Operators watch the plasma through an 84 mm window in the door. The discharge runs at 13.56 MHz, and its field must not come out that way. Please design the shield that lies in the line of sight.

It lies on an aluminium ring, 140 mm outside and 84 mm inside, whose outer face is the datum. Six M4 screws on a 126 mm circle pass through into the door; their heads are 2.2 mm high. The ring earths the shield, which should touch it all the way round. In a 97 mm recess of the ring lies a loose plastic filter disc, 0.2 mm below the datum, and the shield keeps it in. The door's outer skin is 4.5 mm in front of the datum.

There is no load beyond the screws. The place is dry, at atmospheric pressure and at about 70 °C. The glow has to stay visible. We make 30 doors a year.

A perforated sheet blocks the field and lets light through. At 13.56 MHz the wave is 22 m long, so holes of 4.5 mm are tiny to it, while the eye sees the glow through them.

The 87 holes stand in staggered columns 7 mm apart, at 9.5 mm within a column. Each has 66.5 mm² of sheet to itself, so about a quarter of the view is open (15.9 / 66.5), and at least 3.9 mm of metal stays between neighbours. They fill the 84 mm view and end within 3 mm of its edge; beyond that the sheet is whole, apart from six 4.5 mm screw holes.

The disc is 140 mm across, like the ring, so it rests on a band 21.5 mm wide outside the filter's recess and is earthed all round. It also covers the filter's edge.

It is laser-cut from 1 mm 304. Stainless needs no paint, which would insulate the contact. With the screw heads it takes 3.2 of the 4.5 mm to the skin.

The model, in CadQuery:

```python
"""Window screen."""

import math
import cadquery as cq

CLEAR = {3: 3.4, 4: 4.5, 5: 5.5, 6: 6.6, 8: 9}
VIEW_D = 84
RETAINER_D = 140
RETAINER_PCD = 126
SCREEN_T, SCREEN_HOLE, SCREEN_PITCH = 1, 4.5, (7, 9.5)

grid = [(i * SCREEN_PITCH[0], (j + i % 2 / 2) * SCREEN_PITCH[1]) for i in range(-6, 7) for j in range(-5, 6)]
screen = (
    cq.Workplane("XY")
    .circle(RETAINER_D / 2)
    .extrude(SCREEN_T)
    .faces(">Z")
    .workplane(origin=(0, 0, 0))
    .pushPoints([p for p in grid if math.hypot(*p) <= VIEW_D / 2 + 1])
    .hole(SCREEN_HOLE)
    .faces(">Z")
    .workplane(origin=(0, 0, 0))
    .polarArray(RETAINER_PCD / 2, 0, 360, 6)
    .hole(CLEAR[4])
)

result = screen
```
